- Closes the deepest drawer of a desk pedestal and takes the pull of its handle.
- Opening: 298 wide, 132 high. Datum: middle of its lower edge, on the front's outer face.
- Drawer sides: 12 thick, with their outer faces 0.8 mm inside the opening. They begin 9 mm behind the datum. Each has a groove 6 deep and 5.2 wide across its inner face, starting 6 mm from its front end.
- Drawer bottom: 6 thick, underside 7 mm up, let 5 mm into the front.
- Handle: two M4 studs at 96 mm centres, at half the opening's height, with nuts inside. They allow about 20 mm of wood.
- Pull: about 30 N, for a 75 N drawer at a friction of 0.4.
- Timber moisture may rise 4 points after fitting, and the drawer must not bind.
- It is the most visible face of the pedestal; 120 are needed a year.

Binding sets the height. Mahogany with its grain across the drawer grows upward, by about 130 x 0.24% x 4 = 1.25 mm. I leave 1.5 mm above and 0.8 mm below and at the sides, so the front is 296.4 x 129.7 mm.

It is 20 mm thick, to suit the studs. The joint must resist the pull, and glue alone on end grain would be poor. So a 5 mm tongue at each end hooks 5.5 mm into the side's groove, and the pull bears on wood. A lip in front of it hides the side's end.

The same 5 mm depth serves for the bottom's groove, which is 6.2 mm high. The handle holes are 4.5 mm, for M4 with a little play.

For looks, the face has a raised field with a 12 mm sloping border. Everything is routed from one planed board.

CAD program (FreeCAD, mm):

```python
"""Bottom drawer front."""

import FreeCAD as App
import Part
from FreeCAD import Vector

WIDTH = 1340
KNEEHOLE = 576
POST_W = 42
OUTER_X, INNER_X = (WIDTH - POST_W) / 2, (KNEEHOLE + POST_W) / 2
OPENING = OUTER_X - INNER_X - POST_W
FIT, END_GAP = 0.2, 0.5  # play across and beyond a tenon
DRAWER_H = 132
DRAWER_GAP, TOP_GAP = 0.8, 1.5  # a front swells into the gap over it
FRONT_T, BORDER, FIELD_UP, FIELD_STEP = 20, 12, 3, 1.5  # thickness; width of the sloping border; height of the field above the edges, and of the square step in it
BOX_T = 12
BOTTOM_T = 6
BOTTOM_Z = 7
LOCK_TAB, LOCK_TONGUE, DADO = 6, 5, 6  # routed lock joints at the corners
HANDLE = 96


def block(x, y, z):
    """A box so far to either side in x, and between two values in y and z."""
    return Part.makeBox(2 * x, y[1] - y[0], z[1] - z[0], Vector(-x, y[0], z[0]))


def rectangle(x, y, z):
    """An upright rectangle at y, so far to either side in x, and between two values in z."""
    return Part.makePolygon([
        Vector(-x, y, z[0]),
        Vector(x, y, z[0]),
        Vector(x, y, z[1]),
        Vector(-x, y, z[1]),
        Vector(-x, y, z[0]),
    ])


SIDE_Y = FRONT_T - LOCK_TONGUE - LOCK_TAB  # where a side begins, behind the front's lip
BOTTOM_GROOVE = (BOTTOM_Z, BOTTOM_Z + BOTTOM_T + FIT)

inside = OPENING / 2 - DRAWER_GAP - BOX_T  # half the clear width of the drawer
half, low, high = inside + BOX_T, DRAWER_GAP, DRAWER_H - TOP_GAP

border = Part.makeLoft([
    rectangle(half, FIELD_UP, (low, high)),
    rectangle(half - BORDER, FIELD_STEP, (low + BORDER, high - BORDER)),
], True, True)
result = border.multiFuse([
    block(half, (FIELD_UP, SIDE_Y), (low, high)),
    block(half - BORDER, (0, FIELD_STEP), (low + BORDER, high - BORDER)),
    block(inside, (SIDE_Y, FRONT_T), (low, high)),
    block(inside + DADO - END_GAP, (FRONT_T - LOCK_TONGUE, FRONT_T), (low, high)),
])
result = result.cut(block(half, (FRONT_T - LOCK_TONGUE, FRONT_T), BOTTOM_GROOVE))

handle_holes = [
    Part.makeCylinder(4.5 / 2, FRONT_T, Vector(x, 0, DRAWER_H / 2), Vector(0, 1, 0))
    for x in (-HANDLE / 2, HANDLE / 2)
]
result = result.cut(handle_holes).removeSplitter()

Part.show(result)
```
